This is the floor plate of a coil turnstile's base, which holds the machine to its foundation. Origin: slewing axis, x towards the coil car.
- Foundation 1.6 m square, with a cable pit in the middle. Six M30 studs at (±625, ±625) and (0, ±650), each up to 5 mm out of place, with plate washers 70 across and 6 thick under the nuts.
- On the plate stand a drum, 1,420 across, and ribs that reach in to radius 450. Round the studs at (0, ±650) the drum has pockets, 190 wide and open outward, so that their nuts can be reached.
- Worst load: a 66.7 kN coil set 1.68 m from the axis, in any direction. The machine weighs 35 kN.
- Once the base is joined, a welder and a milling head must get in from below. The head cuts a seat in the drum's lid, 276 × 380, centred on (−300, 0).
- Inside the drum: valve stand (M12 at 510, ±40), skid plate (M8 at −505 and −635, ±100), hose and cable clips.
- Levelling and lifting points outside the drum.
- An M10 bonding screw in the plate's edge, at x = 540, y = −715.
- 10 a year.

The plate has to anchor the machine, yet stay open in the middle. About an edge 715 from the axis, the coils tip with 66.7 × (1.68 − 0.715) = 64 kN m, and the machine's weight holds only 35 × 0.715 = 25. Two corner studs, 1.34 m from that edge, take the rest: 39 / 1.34 = 29 kN, or 15 kN each.

I use 40 mm S235, which welds well, flame cut to 1,430 square. That leaves 85 mm of foundation all round. The stud holes are 40, so an M30 stud can stand 5 off.

The round opening is 880 across and ends 10 short of the ribs. The lid's seat reaches further out than that, so a 340 × 410 notch round (−300, 0) lets the cutter into its corners.

Holes inside the drum are drilled before the drum covers them. Four M20 levelling threads and four M24 lifting threads lie outside it, where they can be reached.

The model, in build123d:

```python
"""Base plate."""

from build123d import *

PLATE, PLATE_T = 1430, 40
PIT_D = 880  # opening through which the base is welded and machined inside, and the cables leave
PIT_NOTCH = (340, 410, 35)  # under the drive: lets the cutter reach the corners of the drive plate's seat
CORNERS = [(1, -1), (1, 1), (-1, 1), (-1, -1)]
EDGE_ROW = 650
ANCHORS = [(625 * i, 625 * j) for i, j in CORNERS] + [(0, -EDGE_ROW), (0, EDGE_ROW)]
LEVELLERS = [(555 * i, EDGE_ROW * j) for i, j in CORNERS]
LIFT_HOLES = [(485 * i, EDGE_ROW * j) for i, j in CORNERS]
ANCHOR_HOLE_D = 40
BOND_X = 540
SKID = (475, 240, 10)
SKID_SCREWS = (130, 200)
SKID_SCREW_R = 570
DRIVE_HOLE = (180, 310, 370, PLATE_T + SKID[2])  # a window in the drum, not in this plate: angle, width, height, z of the sill
DRIVE_ANGLE = DRIVE_HOLE[0]
BOX_RIB_ANGLE = -30
LOCK_ANGLE = -60
MODULE = 10
RING_TEETH = 75
PINION_TEETH = 15
DRIVE_R = MODULE * (RING_TEETH - PINION_TEETH) / 2
BLOCK = (140, 180, 85)
BLOCK_X = 540
STAND_SCREWS = (55, 80)
STAND_X = BLOCK_X - BLOCK[2]
CLAMP_R = 485
CLIP_R = 475
CLIP_REACH = 14
SLEW_CLIP_X, SLEW_LANE = (600, 465), 75  # where the slew valve's two cables are held on their way to the pit
EARTH_LANE, TRUNK_LANE = 32, 75  # from the rib to the lines that leave by the pit
THREAD = {4: (0.7, 4.5), 5: (0.8, 5.5), 6: (1, 6.6), 8: (1.25, 9), 10: (1.5, 11), 12: (1.75, 13.5), 16: (2, 17.5), 20: (2.5, 22), 24: (3, 26), 30: (3.5, 33)}
TAP_DEPTH = {5: 12, 6: 14, 8: 20, 10: 24, 12: 25, 16: 26}
TAP_RUNOUT = 3  # pitches that the drill goes deeper
UP = (Align.CENTER, Align.CENTER, Align.MIN)
DOWN = (Align.CENTER, Align.CENTER, Align.MAX)


def turned(angle):
    return Rot(0, 0, angle)


def facing(at, normal, x_dir):
    return Plane(origin=at, x_dir=x_dir, z_dir=normal).location


def corners_of(x, y):
    return [Pos(i * x / 2, j * y / 2) for i, j in CORNERS]


def pair(x=0, y=0):
    return [Pos(s * x / 2, s * y / 2) for s in (-1, 1)]


def point(place, x=0, y=0, z=0):
    return (place * Pos(x, y, z)).position


DRIVE = Pos(point(turned(DRIVE_ANGLE), DRIVE_R))
HOSE_CLAMP = turned(LOCK_ANGLE) * Pos(CLAMP_R, 0, PLATE_T)
SKID_HOLES = [turned(DRIVE_ANGLE) * Pos(SKID_SCREW_R, 0) * p for p in corners_of(*SKID_SCREWS)]
PLATE_BOND = facing((BOND_X, -PLATE / 2, PLATE_T / 2), (0, -1, 0), (1, 0, 0))
BOX_RIB = turned(BOX_RIB_ANGLE) * Pos(0, 0, PLATE_T)
EARTH_CLIP, TRUNK_CLIP = [BOX_RIB * Pos(CLIP_R, lane + CLIP_REACH) for lane in (EARTH_LANE, TRUNK_LANE)]
SLEW_CLIPS = [Pos(x, 0) * turned(a) * Pos(0, SLEW_LANE + CLIP_REACH, PLATE_T) for a in (180, 0) for x in SLEW_CLIP_X]
STAND_HOLES = [Pos(STAND_X + STAND_SCREWS[0], 0) * p for p in pair(y=STAND_SCREWS[1])]


def bore(d, depth):
    Cylinder(d / 2, depth, align=DOWN, mode=Mode.SUBTRACT)


def tap(d, depth=None):
    """A blind coarse thread."""
    pitch, depth = THREAD[d][0], depth or TAP_DEPTH[d]
    bore(d, depth)
    bore(d - pitch, depth + TAP_RUNOUT * pitch)


with BuildPart() as plate:
    Box(PLATE, PLATE, PLATE_T, align=UP)
    with Locations((0, 0, PLATE_T)):
        bore(PIT_D, PLATE_T)
        for places, d in ((ANCHORS, ANCHOR_HOLE_D), (LEVELLERS, 20), (LIFT_HOLES, 24)):
            with Locations(*places):
                bore(d, PLATE_T)
        with Locations(*STAND_HOLES):
            tap(12)
        with Locations(*SKID_HOLES):
            tap(8)
    with BuildSketch():
        with Locations(DRIVE):
            RectangleRounded(*PIT_NOTCH)
    extrude(amount=PLATE_T, mode=Mode.SUBTRACT)
    with Locations(HOSE_CLAMP):
        tap(8)
    with Locations(EARTH_CLIP, TRUNK_CLIP, *SLEW_CLIPS):
        tap(5)
    with Locations(PLATE_BOND):
        tap(10)

result = plate.part
```
